A ring round the inlet casing turns all 20 guide vanes together. The casing opens level with the shaft, so the ring does too. Your part is the upper half; the lower one, which the cylinder drives, exists.

Use the shaft axis and the plane of the vane stems as datums. The ring runs in a turned groove centred 116 mm ahead of that plane, 50.6 mm wide, with its floor at radius 1,403.5 mm. Ten levers lie over this half, the first 9 degrees from the split and then every 18 degrees. From each hangs a round knob, 20 mm in diameter and 12 mm high, centred at radius 1,465 mm. The levers' undersides are at 1,486 mm. They are fitted and removed from outside, with the ring in place. The ring swings 3.2 degrees, while the knobs shift 7 mm along the shaft.

The lower half offers flat ears at the split, tapped M30 at 1,520 mm on both sides. At worst 85 kN passes to this half. Outdoor air; 12 a year.

Flat and more than 3 m across, this half ring is cut from 60 mm S355 plate; then both faces are machined to 50 mm, and the bore and slots are machined. Plate rolled to 50 mm may be over 1 mm thicker, and not flat enough for the groove. At twelve a year no tooling is worth its cost.

The machined thickness leaves 0.3 mm a side in the groove, which guides the ring. The bore radius is 1,405 mm, 1.5 mm off the groove's floor, so the ring turns freely. Its outside, at 1,480 mm, passes 6 mm under the levers.

Ten slots, 21 mm wide and 30 mm deep, take the knobs with 0.5 mm a side. They are open outward, so that a lever lifts off without moving the ring. They run through the full thickness, and the knobs' 7 mm shift stays well within it.

Under a slot 45 x 50 mm of steel is left. Should one joint pass the whole load, that section sees 85 kN / 2,250 mm² = 38 MPa in tension. The knobs pull at 1,465 mm, 37.5 mm outside the section's middle, so bending adds 85 kN x 37.5 mm / 16,875 mm³ = 189 MPa. Together that is 227 MPa; S355 this thick yields at 335 MPa.

At each end an ear 50 mm high reaches out to 1,600 mm. A 33 mm hole in it takes the M30 bolt, clear of the ring's curve.

The part in OpenSCAD (millimetres):

```openscad
// Guide ring upper. x runs along the shaft and z points up from the split.
// The origin is on the shaft axis, in the ring's middle plane: 116 mm ahead of the plane of the vane stems.

$fn = 96;

CLEARANCE = 33;  // ISO 273 medium, for M30
SIDES = [-1, 1];
STEMS = 20;  // to a row
KNOB_D = 20;
KNOB_PLAY = 0.5;
RING_T = 50;
RING_BORE_R = 1405;
RING_R = 1480;
RING_SLOT_R = 1450;
RING_EAR_Y = 1600;
RING_EAR_H = 50;
RING_BOLT_Y = 1520;
RING_FN = 720;
eps = 1;

module half_ring() {
    intersection() {
        difference() {
            circle(RING_R, $fn = RING_FN);
            circle(RING_BORE_R, $fn = RING_FN);
        }
        translate([-RING_R - eps, 0])
            square([2 * (RING_R + eps), RING_R + eps]);
    }
}

module ears() {
    for (side = SIDES)
        translate([side * (RING_SLOT_R + RING_EAR_Y) / 2, RING_EAR_H / 2])
            square([RING_EAR_Y - RING_SLOT_R, RING_EAR_H], center = true);
}

// Even clock angles, astride the casing split
module ring_slots() {
    width = KNOB_D + 2 * KNOB_PLAY;
    for (k = [0 : STEMS / 2 - 1])
        rotate(180 / STEMS + k * 360 / STEMS)
            translate([RING_SLOT_R, -width / 2])
                square([RING_R + 10 - RING_SLOT_R, width]);
}

module ring_holes() {
    for (side = SIDES)
        translate([0, side * RING_BOLT_Y, -eps])
            cylinder(d = CLEARANCE, h = RING_EAR_H + 2 * eps);
}

difference() {
    rotate([90, 0, 90])
        linear_extrude(RING_T, center = true)
            difference() {
                union() {
                    half_ring();
                    ears();
                }
                ring_slots();
            }
    ring_holes();
}
```
